We need the front plate of a sealed marine sensor housing, 300 a year. It joins a tubular neck to a 60 mm square stack behind it.

Datum: the neck's axis and the plate's front face.
- The neck is 37.97 mm in diameter, carries an O-ring of 1.5 mm cord at 4.5 mm, and has a collar 50 mm across and 3 mm thick whose front lies at 9 mm.
- The collar has eight 3.4 mm holes on a 44 mm circle: four from 20° and four from 45°, 90° apart, seen from behind. A 3 x 8 dowel sits at 70°. M3 screws and spacers reach 5 mm past the collar.
- Four M4 cap screws, heads 7 x 4, come from the front on a 48 mm square and hold the stack.
- Two 2 mm spring pins at (16, ±23.8) enter 4.5 mm from behind. They also earth the plate, and its M3 threads earth the neck.
- A cord gasket presses on the rear face. It runs inside the M4 screws and outside the pins.

A ship's clamp may butt against the front, so nothing may stand out. The shaft's loads go into the clamp, not through this plate. Salt water reaches the front.

The plate has to join, seal and stay flat in front. I mill it from 6061, 60 mm square and 9 mm thick, and anodise it against salt. The M3 threads and pin holes are plugged in the bath and stay bare, because anodising insulates and they carry the earth. They lie inside the gasket, where no salt water comes. Bore, threads and pin holes are cut from the rear in one set-up, so they agree with each other.

The bore is 38.02, which leaves the neck 0.05 mm of play. Its rear edge has a 1 mm lead-in at 30°, so the O-ring slides in without being cut.

The M3 holes are blind: 6 mm of thread, with the drill's point at 7.75 mm, leaves 1.25 mm of metal. None of them opens a path for water. The dowel and pin holes are blind too.

The M4 heads sit in 8 mm counterbores, 6 mm deep. That puts them 2 mm below the front face and leaves 3 mm under each head. The rear face has no groove, so the gasket gets a plain land. Corners are bevelled by 4 mm.

The part in build123d (millimetres):

```python
"""Flange."""

import math
from build123d import *

PLATE_W, PLATE_BEVEL = 60, 4
BODY_EDGE_R = 1
FLANGE_T = 9
BAND_T = 5
END_CHAMFER = 1
EDGE_BREAK = 0.3
PITCH = {3: 0.5, 4: 0.7, 5: 0.8}
CLEAR = {3: 3.4, 4: 4.5}
DRILL_POINT = 0.3  # of the diameter, at 118 degrees
TIE_SQUARE = 48
HEAD_BORE = 8
TIE_SINK = 6
TIE_HOLES = [(u * TIE_SQUARE / 2, v * TIE_SQUARE / 2) for u, v in ((1, 1), (-1, 1), (-1, -1), (1, -1))]
JOINT_PIN_D = 2
BAND_PIN_L = 14
JOINT_PINS = [(16, side * 23.8) for side in (1, -1)]
FLANGE_PIN_DEPTH = (BAND_PIN_L - BAND_T) / 2
NECK_D = 38
FLANGE_BORE = NECK_D + 0.02  # H7 once it is anodised
COLLAR_T = 3
COLLAR_PCD = 44
SCREW_ANGLE, SPACER_ANGLE, DOWEL_ANGLE = 20, 45, 70
M3_THREAD = 6
M3_DRILLED = 7
DOWEL_D = 3
DOWEL_L = 8
PIN_GRIP = 0.02
REAM_STOCK = 0.2
DOWEL_DEPTH = DOWEL_L - COLLAR_T
SEAL_LEAD, SEAL_LEAD_ANGLE = 1, 30
SEAL_LEAD_R = SEAL_LEAD * math.tan(math.radians(SEAL_LEAD_ANGLE))


def on_collar(angle, count=4):
    """Places on the collar's pitch circle."""
    turns = [math.radians(angle + k * 360 / count) for k in range(count)]
    return [(COLLAR_PCD / 2 * math.cos(t), COLLAR_PCD / 2 * math.sin(t)) for t in turns]


COLLAR_HOLES, SPACER_HOLES, DOWEL_AT = on_collar(SCREW_ANGLE), on_collar(SPACER_ANGLE), on_collar(DOWEL_ANGLE)[0]


def bevelled_square(width=PLATE_W, bevel=PLATE_BEVEL):
    with BuildSketch() as square:
        Rectangle(width, width)
        chamfer(square.vertices(), bevel)
        fillet(square.vertices(), BODY_EDGE_R)
    return square.sketch


def half_section(*corners):
    """Half the section of a round piece about Z, from (diameter, z) corners."""
    with BuildSketch(Plane.XZ) as section:
        with BuildLine():
            Polyline(*[(d / 2, z) for d, z in corners], close=True)
        make_face()
    return section.sketch


def blind_hole(size, depth, drill, drilled):
    """A tapped or reamed hole below z = 0, with its chamfer and the drilled hole under it."""
    with BuildPart() as hole:
        revolve(half_section((0, 0), (size + 2 * EDGE_BREAK, 0), (size, -EDGE_BREAK), (size, -depth), (drill, -depth),
                             (drill, -drilled), (0, -drilled - DRILL_POINT * drill)), Axis.Z)
    return hole.part


def pin_holes(depth):
    """A joint's two drilled holes for spring pins, below z = 0."""
    d = JOINT_PIN_D
    with BuildPart() as hole:
        revolve(half_section((0, 0), (d + 2 * EDGE_BREAK, 0), (d, -EDGE_BREAK), (d, -depth), (0, -depth - DRILL_POINT * d)), Axis.Z)
    with BuildPart() as holes:
        with Locations(*JOINT_PINS):
            add(hole.part)
    return holes.part


def end_face(piece, end):
    """The front (0) or rear (-1) face of a piece in the making."""
    return piece.faces().filter_by(Plane.XY).sort_by(Axis.Z)[end]


M3_HOLE = blind_hole(3, M3_THREAD, 3 - PITCH[3], M3_DRILLED)
DOWEL_HOLE = blind_hole(DOWEL_D - PIN_GRIP, DOWEL_DEPTH, DOWEL_D - REAM_STOCK, DOWEL_DEPTH + 1)
FLANGE_PIN_HOLES = pin_holes(FLANGE_PIN_DEPTH)

with BuildPart() as flange:
    extrude(bevelled_square(), FLANGE_T)
    chamfer(end_face(flange, 0).edges(), END_CHAMFER)
    chamfer(end_face(flange, -1).edges(), EDGE_BREAK)
    revolve(half_section((0, 0), (FLANGE_BORE + 2 * EDGE_BREAK, 0), (FLANGE_BORE, EDGE_BREAK), (FLANGE_BORE, FLANGE_T - SEAL_LEAD),
                         (FLANGE_BORE + 2 * SEAL_LEAD_R, FLANGE_T), (0, FLANGE_T)), Axis.Z, mode=Mode.SUBTRACT)
    with Locations(Plane.YX), Locations(*TIE_HOLES):
        CounterBoreHole(CLEAR[4] / 2, HEAD_BORE / 2, TIE_SINK)
    with Locations((0, 0, FLANGE_T)):
        with Locations(*COLLAR_HOLES, *SPACER_HOLES):
            add(M3_HOLE, mode=Mode.SUBTRACT)
        with Locations(DOWEL_AT):
            add(DOWEL_HOLE, mode=Mode.SUBTRACT)
        add(FLANGE_PIN_HOLES, mode=Mode.SUBTRACT)

result = flange.part
```
